This part carries a servo that drives a vertical screw through a toothed belt. Datum: the motor's axis, with the screw 190 mm away toward -y. The servo (1.75 kg) hangs below with its shaft up; it has a 60 mm square flange, a 50 mm pilot and four M5 screws on a 70 mm circle. Peak belt pull is 240 N, and the belt must be tensioned by moving the motor.

The support is a 20 mm thick plate that ends at y = -40, with M6 threads at x = ±35, y = -58. A single row of cables, 63 mm long in y and up to 10 mm thick, drops through this part at x = 0, centred on y = 66, inside a 2 mm thick edge trim. A cable-chain arm hangs below on M5 screws at x = -30, y = 46 and 86. 40 a year, indoors.

Everything here lies in one plane, so a flat plate is enough: 96 x 200 mm, laser-cut from 8 mm S235. That thickness gives the M5 screws of motor and chain arm ten turns of thread, so no nuts are needed near the belt. The plate overlaps its support by 44 mm.

Two slots for the M6 screws let the plate slide 4 mm either way along the belt. The motor's pilot sits in a 50.4 mm hole; the exact position does not matter, because the belt sets it.

The cable slot is 20 x 72 mm. With the trim in place 16 x 68 mm remain, enough for the row. It runs from y = 31.5 to 103.5, and so lies 1.5 mm further back than the middle of the cables and of the chain arm's screws. Centred on them, it would begin right at the edge of the motor's flange: the trim's lip under the plate stands out 0.8 mm round the slot, and the flange would pinch it and not sit flat. Here the lip clears the flange by 0.7 mm, and the row of cables still clears the trim by 1 mm. The web between the slot and the pilot hole is 6.3 mm, the narrowest place in the plate. Zinc plating protects the cut edges.

The part in CadQuery (millimetres):

```python
"""Z motor plate."""

import math
import cadquery as cq


def both(size, middle=0):
    return (middle - size, middle + size)


def grid(xs, ys):
    """Every point of the given x and y; each is one number or several."""
    xs, ys = (v if isinstance(v, (list, tuple)) else [v] for v in (xs, ys))
    return [(x, y) for x in xs for y in ys]


CLEARANCE = {3: 3.4, 4: 4.5, 5: 5.5, 6: 6.6, 8: 9, 10: 11, 12: 13.5}
SERVOS = {750: (80, 70, 90, 6, 19, 35), 400: (60, 50, 70, 5, 14, 30)}
MOTOR_PLATE_W, MOTOR_PLATE_Y, MOTOR_PLATE_T, MOTOR_PLATE_BOLTS = 96, (-84, 116), 8, (both(35), -58)
CABLE_SLOT = (20, 72)
CABLE_Y = 66  # middle of the row of cables and of the chain arm's screws
CABLE_SLOT_Y = CABLE_Y + 1.5  # keeps the trim's lip clear of the motor's flange
TOW_SCREWS = grid(-30, both(20, CABLE_Y))


def square(circle, middle=0):
    """Four screws at 45 degrees on a bolt circle."""
    return both(circle / 2 / math.sqrt(2), middle)


pilot, circle = SERVOS[400][1:3]

cable_slot = (
    cq.Workplane("XY")
    .center(0, CABLE_SLOT_Y)
    .rect(*CABLE_SLOT)
    .extrude(MOTOR_PLATE_T)
    .edges("|Z")
    .fillet(4)
)

plate = (
    cq.Workplane("XY")
    .center(0, sum(MOTOR_PLATE_Y) / 2)
    .rect(MOTOR_PLATE_W, MOTOR_PLATE_Y[1] - MOTOR_PLATE_Y[0])
    .extrude(MOTOR_PLATE_T)
    .edges("|Z")
    .fillet(6)
    .cut(cable_slot)
    .faces(">Z")
    .workplane(origin=(0, 0, 0))
    .hole(pilot + 0.4)
    .pushPoints(grid(*MOTOR_PLATE_BOLTS))  # slots that tension the belt
    .slot2D(8 + CLEARANCE[6], CLEARANCE[6], 90)
    .cutThruAll()
    .pushPoints(grid(square(circle), square(circle)) + TOW_SCREWS)
    .hole(5)
)

result = plate
```
